- Left side plate of a toy's gearbox. x right from the toy's middle; points are (y rearward, z above floor).
- Right frame: inner faces at x ±8.7. Screws 2.6 at (−22.5, 95.5), (−25.6, 143), (6.8, 146.8); Ø2 dowels at (−24, 103), (8.3, 153.3).
- Shafts: Ø3 at (−10, 106), (−13.1, 136); Ø2 at (−2.4, 122.8), (−0.6, 135.2); Ø2 sliding at (−13.9, 117.9), its Ø3.6 spring seated at x −12.4. Rocker Ø3.2 at (−26, 156).
- Motor: Ø23.8 can, Ø6 nose, outside at (−5.6, 131.7).
- Gears: the first, round (−2.4, 122.8), has its back at x −8.5 and a gate stub between Ø5 and Ø10; the sliding shaft's has its back at x −6.1.
- Head bulb: two Ø0.9 wires pass at (7.3, 157).
- Leg rods: Ø3 at (−13, 94.2), (9, 94.2); leg face x −14.
- Head carrier: blade 2.6 thick, edges at x ±8.5, slides 11 mm; guide it to z 192. Its bar, in front of the blade, comes down to z 156. Push 20 N rearward at z 207.
- Stop pin: Ø2 at (4.1, 165); 50 N upward.
- Sound diaphragm: 18.4 square with two opposite corners R9, at (1.4, 105.5), x −8; Ø1.5 holes at (−5.8, 98.3), (8.6, 112.7).
- Torso seats: 6 high at z 99, 144, to y −33.4. Battery bay: y 11.2, from z 98.1 up.
- 100,000 yearly.

One moulding can place every axis from a single tool, which matters more here than strength, so I put all the seats on one ABS plate, 1.8 mm thick and parted at its inner face. Shaft holes are 0.1 mm larger than their shafts.

The motor sits in a ring 8 mm deep. Six small ribs inside it close to 23.55 mm and crush on the can, so it needs no screws. The sliding shaft's spring gets a cup that reaches outward beyond the plate.

A tower rises to z 192 and guides the carrier's blade in a 3 mm groove. A 20 N push at z 207 puts about 20 N × 21 mm on this tower and its partner near the top; two 1.8 × 5.8 mm sections see 21 MPa, and twin outer ribs add to that.

The stop pin is pressed into 3.5 mm of bore. A raised drum with a Ø15.6 opening carries the diaphragm at its rim, leaving the middle free to sound.

CAD program (FreeCAD, mm):

```python
"""Left frame. X to the back, Y up from the floor, Z to the right from the toy's middle: the brief's y, z and x."""

import math
import FreeCAD as App
import Part
from FreeCAD import Vector

SIDES = (-1, 1)
RIB = 1.3
DRAFT = 1.0
FINE_DRAFT = 0.6
PLAY = 0.2  # running play of moulded pieces
SCREW_D = 2.6
SOCKET_Z = (99, 144)
SOCKET_H = 6
ROD_D = 2
HELMET_OPEN = 85
PIN_ARM = 6
LEG_X = 25
HIP_HALF = 11
MODULE = 0.5
MOTOR_TEETH, FIRST_TEETH, PINION_TEETH, WHEEL_TEETH = 8, 30, 10, 40
SHAFT_D = 2
OUTPUT_D = 3
BEARING_PLAY = 0.1
LEAD_IN = 0.4
LAND = 2.8
FRAME_IN, FRAME_T, FRAME_Y, FRAME_Z = 8.7, 1.8, (-28.9, 10.9), (91.5, 160)
SHIFT_X = -5.5
GATE_GROOVE_D, GATE_GROOVE_DEEP = (5, 10), 0.5  # in the left frame, where the stub of the first gear's gate runs
GUIDE_Y = (-13, 9)
GUIDE_Z = 94.2
GUIDE_D = 3


def onward(point, length, angle):
    return point[0] + length * math.cos(math.radians(angle)), point[1] + length * math.sin(math.radians(angle))


STAGE = MODULE * (PINION_TEETH + WHEEL_TEETH) / 2
CRANK_AT = (-10, 106)
SHIFT_AT = onward(CRANK_AT, STAGE, 108)
MOUTH_AT = onward(SHIFT_AT, STAGE, 23)
IDLER_AT = onward(MOUTH_AT, STAGE, 82)
CAM_AT = onward(IDLER_AT, STAGE, 176)
MOTOR_AT = onward(MOUTH_AT, MODULE * (MOTOR_TEETH + FIRST_TEETH) / 2, 110)
MOTOR_D = 23.8
MOTOR_SEAT = 8
MOTOR_GRIP = 0.25
PILLARS, DOWELS = ((-22.5, 95.5), (-25.6, 143), (6.8, 146.8)), ((-24, 103), (8.3, 153.3))
TOWER_HALF = 2.9
TOWER_Z = (140.5, 192)
TOWER_RIB = 3.4
POST_HALF = 8.5
POST_T = 2.6
LIFT = 2 * PIN_ARM * math.tan(math.radians(HELMET_OPEN / 2))
BAR_Z = (167, 172)
ROCKER_AT = (-26, 156)
ROCKER_JOURNALS = (3.2, 6)
STOP_PIN_AT, STOP_PIN_X = (4.1, 165), -12.2
SHIFT_SPRING_D = 3.6
SPRING_CUP_X = 12.4
SOUNDER_AT = (1.4, 105.5)
SOUNDER_D = 15.6
SOUNDER_RIM = 1.4
SOUNDER_X = -8
RASP_H = 0.6


def rect(x0, x1, y0, y1):
    x0, x1 = sorted((x0, x1))
    return [(x0, y0), (x1, y0), (x1, y1), (x0, y1)]


def polygon(points):
    return Part.makePolygon(points + points[:1])


def inset(points, distance):
    """The counter-clockwise outline with each side moved in by the distance."""
    corners = [Vector(x, y, 0) for x, y in points]
    moved = []
    for i, corner in enumerate(corners):
        a = (corner - corners[i - 1]).normalize()
        b = (corners[(i + 1) % len(corners)] - corner).normalize()
        k = distance / (1 + a.dot(b))
        moved.append((corner.x - k * (a.y + b.y), corner.y + k * (a.x + b.x)))
    return moved


def post(outline, z0, z1, taper=DRAFT):
    """The counter-clockwise outline, true at z0, drawn in by the taper toward z1."""
    drawn_in = inset(outline, abs(z1 - z0) * math.tan(math.radians(taper)))
    start = [Vector(x, y, z0) for x, y in outline]
    end = [Vector(x, y, z1) for x, y in drawn_in]
    faces = [Part.Face(polygon(start)), Part.Face(polygon(end))]
    for i in range(len(start)):
        faces.append(Part.Face(polygon([start[i - 1], start[i], end[i], end[i - 1]])))
    return Part.makeSolid(Part.makeShell(faces))


def round_post(x, y, d, z0, z1, taper=DRAFT):
    """A round post, d wide at z0, drawn in by the taper toward z1."""
    height = abs(z1 - z0)
    way = 1 if z1 > z0 else -1
    return Part.makeCone(d / 2, d / 2 - height * math.tan(math.radians(taper)), height, Vector(x, y, z0), Vector(0, 0, way))


def cylinder(x, y, d, z0, z1):
    return Part.makeCylinder(d / 2, abs(z1 - z0), Vector(x, y, min(z0, z1)))


def lead_in(x, y, d, z, way, size=LEAD_IN):
    """The chamfer at the mouth of a hole that runs that way from the face at z."""
    return Part.makeCone(d / 2 + size, d / 2 - 0.1, size + 0.1, Vector(x, y, z), Vector(0, 0, way))


def bore(x, y, d, mouth, end, size=LEAD_IN):
    return cylinder(x, y, d, mouth, end).fuse(lead_in(x, y, d, mouth, 1 if end > mouth else -1, size))


def bearing(x, y, d, face, end):
    """A hole that is straight for its land from that face, and drafted from there to its end."""
    land = face + (LAND if end > face else -LAND)
    return cylinder(x, y, d, face, land).fuse(round_post(x, y, d, land, end, -FINE_DRAFT))


def across_x(outline, x0, x1):
    """An outline in Y and Z, drawn along X."""
    return Part.Face(polygon([Vector(x0, y, z) for y, z in outline])).extrude(Vector(x1 - x0, 0, 0))


FRAME_OUT = FRAME_IN + FRAME_T
HEAD_STOP_Z = BAR_Z[0] - LIFT - 0.3  # a head that is pushed down lands here
LEAD_HOLE, SOUNDER_HALF, SOUNDER_PEG_D = (7.3, 157), SOUNDER_D / 2 + SOUNDER_RIM, 1.4
SOUNDER_PEGS = [(s * (SOUNDER_HALF - 2), s * (SOUNDER_HALF - 2)) for s in SIDES]
SOUNDER_CORNERS = [(x, y, 2 if x == y else SOUNDER_HALF - 0.2) for x, y in ((-1, -1), (1, -1), (1, 1), (-1, 1))]  # side in x, side in y, radius
BEARINGS = ((CRANK_AT, OUTPUT_D), (SHIFT_AT, SHAFT_D), (MOUTH_AT, SHAFT_D), (IDLER_AT, SHAFT_D), (CAM_AT, OUTPUT_D))


def sounder_outline(z):
    arcs = []
    for i, (x, y, r) in enumerate(SOUNDER_CORNERS):
        centre = (SOUNDER_AT[0] + x * (SOUNDER_HALF - r), SOUNDER_AT[1] + y * (SOUNDER_HALF - r))
        arcs.append([Vector(*onward(centre, r, 180 + 90 * i + a), z) for a in (0, 45, 90)])
    edges = []
    for i, arc in enumerate(arcs):
        edges.append(Part.LineSegment(arcs[i - 1][2], arc[0]).toShape())
        edges.append(Part.Arc(*arc).toShape())
    return Part.Face(Part.Wire(edges))


def frame_plate(side):
    (front, back), (low, high), (foot, top), (py, pz) = FRAME_Y, FRAME_Z, TOWER_Z, ROCKER_AT
    h = SOCKET_H / 2
    tabs = [[(front, z + h), (front - 4.5, z + h - 0.15), (front - 4.5, z - h + 0.15), (front, z - h)] for z in SOCKET_Z]
    outline = [(front, low), (back + 2, low), (back + 2, GUIDE_Z + 3), (back, GUIDE_Z + 3), (back, high), (TOWER_HALF + 4.6, high + 8), (TOWER_HALF, top - 6), (TOWER_HALF, top), (-TOWER_HALF, top), (-TOWER_HALF, HEAD_STOP_Z)]
    outline += [(py + 10, HEAD_STOP_Z), (py + 3, pz + 5), (py - 3, pz + 5), (py - 5, pz + 2.5), (py - 5, pz - 2.5), (front, pz - 6)]
    outline += [*tabs[1], (front, SOCKET_Z[1] - 6), (front + 4.5, SOCKET_Z[1] - 9), (front + 4.5, SOCKET_Z[0] + 9), (front, SOCKET_Z[0] + 6), *tabs[0]]
    inside, outside, hip = side * FRAME_IN, side * FRAME_OUT, side * (LEG_X - HIP_HALF - 0.15)

    plate = post(outline, inside, outside, FINE_DRAFT)
    z0, z1 = sorted((inside, side * (POST_HALF - 1.5)))
    width = TOWER_HALF - 0.1 - POST_T / 2 - PLAY
    added = [Part.makeBox(width, top - 0.1 - foot, z1 - z0, Vector(x, foot, z0)) for x in (-TOWER_HALF + 0.1, POST_T / 2 + PLAY)]
    spine = across_x([(foot + 5, outside), (high - 10, outside + side * TOWER_RIB), (high + 3, outside + side * TOWER_RIB), (top - 1, outside)], -3, 3)
    added += [spine.common(post(rect(s * 0.7, s * (0.7 + RIB), foot, top), outside, outside + side * TOWER_RIB, FINE_DRAFT)) for s in SIDES]
    added += [round_post(y, GUIDE_Z, 5.2, outside, hip) for y in GUIDE_Y]
    plate = plate.multiFuse(added).removeSplitter()

    holes = [bearing(y, GUIDE_Z, GUIDE_D + 0.05, hip, inside) for y in GUIDE_Y]
    holes += [lead_in(y, GUIDE_Z, GUIDE_D + 0.05, min(inside, hip), 1) for y in GUIDE_Y]
    holes.append(bore(py, pz, ROCKER_JOURNALS[side > 0] + BEARING_PLAY, *sorted((inside, outside), reverse=True), 0.3))
    return plate.cut(holes)


frame = frame_plate(-1)
frame = frame.multiFuse([
    round_post(*MOTOR_AT, MOTOR_D + 3.4, -FRAME_OUT, -FRAME_OUT - MOTOR_SEAT, FINE_DRAFT),
    round_post(*SHIFT_AT, SHIFT_SPRING_D + 3, -FRAME_OUT, -SPRING_CUP_X - 1.2),
    round_post(*SHIFT_AT, SHIFT_SPRING_D + 3, -FRAME_IN, SHIFT_X - RASP_H - PLAY),
]).removeSplitter()
frame = frame.cut(round_post(*MOTOR_AT, MOTOR_D + 0.4, -FRAME_OUT, -FRAME_OUT - MOTOR_SEAT, -FINE_DRAFT))

added = [round_post(*onward(MOTOR_AT, (MOTOR_D - MOTOR_GRIP) / 2 + 0.7, a), 1.4, -FRAME_OUT, 0.5 - FRAME_OUT - MOTOR_SEAT, FINE_DRAFT) for a in range(0, 360, 60)]  # crush ribs
added.append(sounder_outline(-FRAME_IN).extrude(Vector(0, 0, SOUNDER_X + FRAME_IN)))  # the sounder's drum
added += [cylinder(SOUNDER_AT[0] + x, SOUNDER_AT[1] + y, SOUNDER_PEG_D, SOUNDER_X, SOUNDER_X + 1) for x, y in SOUNDER_PEGS]
added.append(round_post(*STOP_PIN_AT, 4.8, -FRAME_OUT, STOP_PIN_X))
frame = frame.multiFuse(added).removeSplitter()

holes = [cylinder(*at, d, -20, 0) for at, d in ((SOUNDER_AT, SOUNDER_D), (LEAD_HOLE, 2.6), *((at, SCREW_D + 0.2) for at in PILLARS))]
holes.append(cylinder(*MOTOR_AT, 6.1, -FRAME_OUT, -FRAME_IN))
frame = frame.cut(holes)
groove = [cylinder(*MOUTH_AT, d, -FRAME_IN - GATE_GROOVE_DEEP, -FRAME_IN) for d in GATE_GROOVE_D]
frame = frame.cut(groove[1].cut(groove[0]))
frame = frame.cut(round_post(*SHIFT_AT, SHIFT_SPRING_D + 0.5, -SPRING_CUP_X, 0, -DRAFT))
holes = [bore(*at, d + BEARING_PLAY, -SPRING_CUP_X if at == SHIFT_AT else -FRAME_IN, -20) for at, d in (*BEARINGS, *((at, ROD_D) for at in DOWELS))]
holes.append(bore(*STOP_PIN_AT, ROD_D - 0.03, STOP_PIN_X, -FRAME_IN, 0.3))
frame = frame.cut(holes)

result = frame.removeSplitter()
Part.show(result)
```
